A small motor drives a toothed belt, and this part holds the motor and lets the belt be tensioned. Positions are y and z in the plane of the wall that it bolts to.

- Motor: 16 mm diameter, axis at (30.83, 10.5), with a 6 mm pilot 1 mm high and two M1.6 threads 5 mm to either side in y. It passes through the wall from behind.
- Wall threads: M2 at (38.8, 17.4) and (20.7, 11.5).
- The belt runs toward −y. Its centre distance needs at least 0.25 mm of adjustment each way.
- Belt pull: 6 N, 5.5 mm in front of the motor's face.
- The belt's near edge is 4 mm from the wall, and screw heads 1.6 mm high must stay behind it.
- Nothing may reach more than 10 mm from the motor's axis in z.
- 600 a year.

Screw heads under the belt allow just under 2.4 mm of thickness. I use 1.5 mm stainless 304 sheet: it is stiff for 6 N and leaves 0.9 mm between heads and belt.

One wall screw is a pivot and the other clamps in a slot. Swinging the plate by 2.3° each way moves the motor 6.9 mm × 0.04 = 0.28 mm along the belt, enough for the adjustment. The slot is 2.2 mm wide and follows that swing.

The outline is a 16 mm disc, as large as the motor, with one ear to each screw. The laser cuts outline and slot. The pilot's bore sets where the pulley runs, so it is finished by machining to 6.02 mm, with a chamfer on the motor's side, and the 1.8 mm holes for the motor's screws are drilled in the same setting.

CAD program (CadQuery, mm):

```python
"""Motor plate. Its x and y are the wall's y and z; the motor's face and the wall bear on z = 0."""

import math
import cadquery as cq

AXIS_Z = 13.5
LEAD_IN = 0.3
CLEAR = {1.6: 1.8, 2: 2.2, 2.5: 2.7, 3: 3.4}
BELT_PITCH = 2
SCREW_TEETH = 16
MOTOR_TEETH = 12
BELT_TEETH = 45
SCREW_R, MOTOR_R = (teeth * BELT_PITCH / (2 * math.pi) for teeth in (SCREW_TEETH, MOTOR_TEETH))  # of the pitch circles
FREE_RUN = (BELT_TEETH - (SCREW_TEETH + MOTOR_TEETH) / 2) * BELT_PITCH / 2
BELT_SPAN, MOTOR_Z = FREE_RUN - (SCREW_R - MOTOR_R) ** 2 / (2 * FREE_RUN), 10.5
MOTOR_Y = round(math.sqrt(BELT_SPAN**2 - (AXIS_Z - MOTOR_Z) ** 2), 2)
PIVOT, CLAMP, SWING = (38.8, 17.4), (20.7, 11.5), 2.3
PLATE_T = 1.5
PLATE_D = 16
EAR_W = 4.4
SMALL_MOTOR = (16, 41, 2, 7.5, 6, 10, 1.6)
PILOT_PLAY = 0.02


def discs(spots, d):
    return cq.Workplane("XY").pushPoints(spots).circle(d / 2).extrude(PLATE_T)


def slot(a, b, width):
    dx, dy = b[0] - a[0], b[1] - a[1]
    return (
        cq.Workplane("XY")
        .center((a[0] + b[0]) / 2, (a[1] + b[1]) / 2)
        .slot2D(math.hypot(dx, dy) + width, width, math.degrees(math.atan2(dy, dx)))
        .extrude(PLATE_T)
    )


def motor_holes(motor):
    return [(0, -motor[5] / 2), (0, motor[5] / 2)]


def swung(spot):
    """The two ends of the way that a point of the motor's plate takes about the pivot."""
    dy, dz, turn = spot[0] - PIVOT[0], spot[1] - PIVOT[1], math.radians(SWING)
    return [(spot[0] - k * dz * turn, spot[1] + k * dy * turn) for k in (-1, 1)]


def plate_holes():
    return [(MOTOR_Y + v, MOTOR_Z + u) for u, v in motor_holes(SMALL_MOTOR)]


def plate_ear():
    """The corners of the slotted ear's middle: its edge runs half the ear's width outside them."""
    ends = swung(CLAMP)
    return ends + [(y + (MOTOR_Y - CLAMP[0]) / 2, z + (MOTOR_Z - CLAMP[1]) / 2) for y, z in reversed(ends)]


motor, bore = (MOTOR_Y, MOTOR_Z), SMALL_MOTOR[4] + PILOT_PLAY
plate = (
    cq.Workplane("XY")
    .polyline(plate_ear())
    .close()
    .offset2D(EAR_W / 2)
    .extrude(PLATE_T)
    .union(discs([motor], PLATE_D))
    .union(slot(motor, PIVOT, EAR_W))
    .cut(slot(*swung(CLAMP), CLEAR[2]))
    .cut(discs([motor], bore))
    .edges(cq.selectors.NearestToPointSelector((MOTOR_Y, MOTOR_Z, 0)))
    .chamfer(LEAD_IN)
    .cut(discs(plate_holes(), CLEAR[1.6]))
    .cut(discs([PIVOT], CLEAR[2]))
)

result = plate
```
